Lamps, reflectors and both cover shells of a robot's tower stand on this shelf. Origin on the tower's axis at the shelf's top; y to the rear; mm.

- A column, 40 (x) × 80 (y), passes through.
- Two angles below, 40 wide, have M5 nuts at (±11,±68).
- Lamp holders on top at (±95,±30): M3 screws 18 either side in x, leads 3.5 thick through the middle.
- Reflector tabs on top: M4 at (±57,±30).
- Ballasts underneath: M4 at (±48,±85).
- The shells' rails stand at (±113,±118), located by 5 mm m6 pins. Someone leaning on a shell puts 100 N on one.
- A cable grommet for a 32 hole: (0,110).
- Room: inside radius 175, and flat side sheets at x ±122.5.
- UV-C and warmth from the lamps; 300 a year.

Everything mounts from above or below on one plane, so a laser-cut plate is enough. UV-C rules out plastic. 6061-T6 aluminium, 5 mm thick, holds M3 and M4 threads directly, which saves loose nuts between lamps and ballasts.

The rails set the bending case. From the angles' edge to a pin is about 100 mm: 100 N × 100 mm over a strip 100 wide and 5 thick, 417 mm³, gives 24 MPa.

The outline is a disc of radius 173 cut off at x ±119, with corners of R 8. It clears the shells by 2 mm and the side sheets by 3.5. The column's opening is 41 × 81 mm, so the shelf slides down over it, and 5.5 mm holes let it settle on the angles.

The four pin holes are reamed to 5 mm, because they decide where the shells' seams meet. Each lamp holder has a 12 mm hole for its lead.

CAD program (FreeCAD, mm):

```python
"""Waist shelf. Here z = 0 is its underside; the brief's datum, the shelf's top, is at z = 5."""

import FreeCAD as App
import Part
from FreeCAD import Vector

deck_t = 5
grommet_hole = 32
clearance = {3: 3.4, 4: 4.5, 5: 5.5, 6: 6.6, 8: 9}


def grid(dx, dy, x=0, y=0):
    """The corners of a rectangle, or a pair of points if one side is 0."""
    return sorted({(x + i * dx / 2, y + j * dy / 2) for i in (-1, 1) for j in (-1, 1)})


def pos(x, y):
    return App.Placement(Vector(x, y, 0), App.Rotation())


tower_way_y = 110
column_w = 40
column_l = 80
shelf_r = 173
shelf_x = 119
angle_screws = grid(22, 0, y=28)
reflector_x = 70
tab_screws = grid(0, 60, x=reflector_x - 13)
shell_pins = grid(226, 236)
pin_d = 5
lamp_x = 95
lamp_y = 30
socket_hole = 12
socket_screws = grid(36, 0)
ballast_screws = grid(0, 170)
half_turn = [App.Placement(Vector(0, 0, 0), App.Rotation(Vector(0, 0, 1), a)) for a in (0, 180)]
sockets = [turn * pos(lamp_x, y) for turn in half_turn for y in (-lamp_y, lamp_y)]
ballasts = [turn * pos(48, 0) for turn in half_turn]
angles = [turn * pos(0, column_l / 2) for turn in half_turn]


def spread(places, points):
    """The x and y of a hole pattern at each of several places."""
    centres = [p.multVec(Vector(x, y, 0)) for p in places for x, y in points]
    return [(c.x, c.y) for c in centres]


def holes(*patterns):
    """Cylinders for round holes; each pattern is a diameter and its points."""
    return [Part.makeCylinder(d / 2, deck_t + 2, Vector(x, y, -1)) for d, points in patterns for x, y in points]


def round_corners(shape, r):
    """Fillet the upright edges of a plate."""
    return shape.makeFillet(r, [e for e in shape.Edges if e.BoundBox.ZLength > deck_t / 2])


def opening(w, length, r=10):
    """A rounded rectangular cutter, centred on the origin."""
    box = Part.makeBox(w, length, deck_t + 2, Vector(-w / 2, -length / 2, -1))
    return round_corners(box, r)


def shelf(*patterns):
    disc = Part.makeCylinder(shelf_r, deck_t)
    outline = Part.makeBox(2 * shelf_x, 2 * shelf_r + 1, deck_t, Vector(-shelf_x, -shelf_r - 0.5, 0))
    part = round_corners(disc.common(outline), 8)
    return part.cut(holes((grommet_hole, [(0, tower_way_y)]), *patterns))


part = shelf((clearance[5], spread(angles, angle_screws)), (socket_hole, spread(sockets, [(0, 0)])), (3, spread(sockets, socket_screws)),
             (4, [*spread(half_turn, tab_screws), *spread(ballasts, ballast_screws)]), (pin_d, shell_pins))
part = part.cut(opening(column_w + 1, column_l + 1, r=3))

result = part
Part.show(result)
```
